- Carries the electronics in a plastic wall box on a rover, and backs the box's wall where it is bolted to two stands.
- Datum: middle of the box's back wall, x across, y up.
- Room inside the box: 239 x 273 mm. The back wall is 2.5 mm thick.
- Two boards with M3 holes at x = 8 and 98, and at x = -8 and -98; y = -91 and -5 for both.
- One board with M3 holes at x = -98 and 22, y = 23 and 113.
- Contactor, 260 g: M3 holes at x = 72, y = 40 and 112.
- The boards' undersides are 10 mm from the back wall's inner face.
- Stand bolts, M5, come from behind at x = ±55, y = -112 and 20. Nobody can hold a nut there once the boards are in.
- The box weighs about 3 kg and shakes in driving. One panel a year.

Eighteen fixing points at set places call for a flat sheet with every hole cut in one go. I use 2 mm 5052, laser-cut, and soft enough for self-clinching hardware.

Fourteen 4.2 mm holes take M3 standoffs, 10 mm long from the panel's back face, which put the boards at the right height. Four 6.4 mm holes take M5 clinch nuts, so the stand bolts can be driven from outside with the boards in place. The bolts clamp the plastic wall against the whole sheet, which spreads the box's weight.

The outline is 218 x 252 mm. That leaves 10.5 mm to the box's walls on every side and at least 11 mm from any hole's centre to the panel's edge. The corners are rounded to 8 mm. Tumbling takes off the burrs; inside the closed box the sheet needs no coating.

CAD program (CadQuery, mm):

```python
"""Mounting panel."""

import cadquery as cq

CLINCH = (6.4, 8.7)  # self-clinching M5 nut: shank, body
STANDOFF_D = 4.2
STAND_Y = 55
STAND_BOLTS_Z = (-112, 20)
PANEL, PANEL_T = (218, 252), 2
BOARD_INSET = 5
DRIVER_BOARD, DRIVERS_AT = (100, 96), [(x, -48) for x in (-53, 53)]
CONTROL_BOARD, CONTROL_AT = (130, 100), (-38, 68)
CONTACTOR_AT = (72, 76)
CONTACTOR_EARS = 36


def corners(size, inset):
    return [(x * (size[0] / 2 - inset), y * (size[1] / 2 - inset)) for x in (-1, 1) for y in (-1, 1)]


def shifted(at, points):
    return [(at[0] + x, at[1] + y) for x, y in points]


STAND_BOLTS = [(x, y) for x in (-STAND_Y, STAND_Y) for y in STAND_BOLTS_Z]
PANEL_STANDOFFS = [p for at in DRIVERS_AT for p in shifted(at, corners(DRIVER_BOARD, BOARD_INSET))] + shifted(CONTROL_AT, corners(CONTROL_BOARD, BOARD_INSET))
CONTACTOR_HOLES = [(0, y) for y in (-CONTACTOR_EARS, CONTACTOR_EARS)]

panel = (
    cq.Workplane("XY")
    .box(*PANEL, PANEL_T, centered=(True, True, False))
    .edges("|Z")
    .fillet(8)
)
for d, spots in ((STANDOFF_D, PANEL_STANDOFFS + shifted(CONTACTOR_AT, CONTACTOR_HOLES)), (CLINCH[0], STAND_BOLTS)):
    panel = panel.cut(cq.Workplane("XY").pushPoints(spots).circle(d / 2).extrude(PANEL_T))

result = panel
```
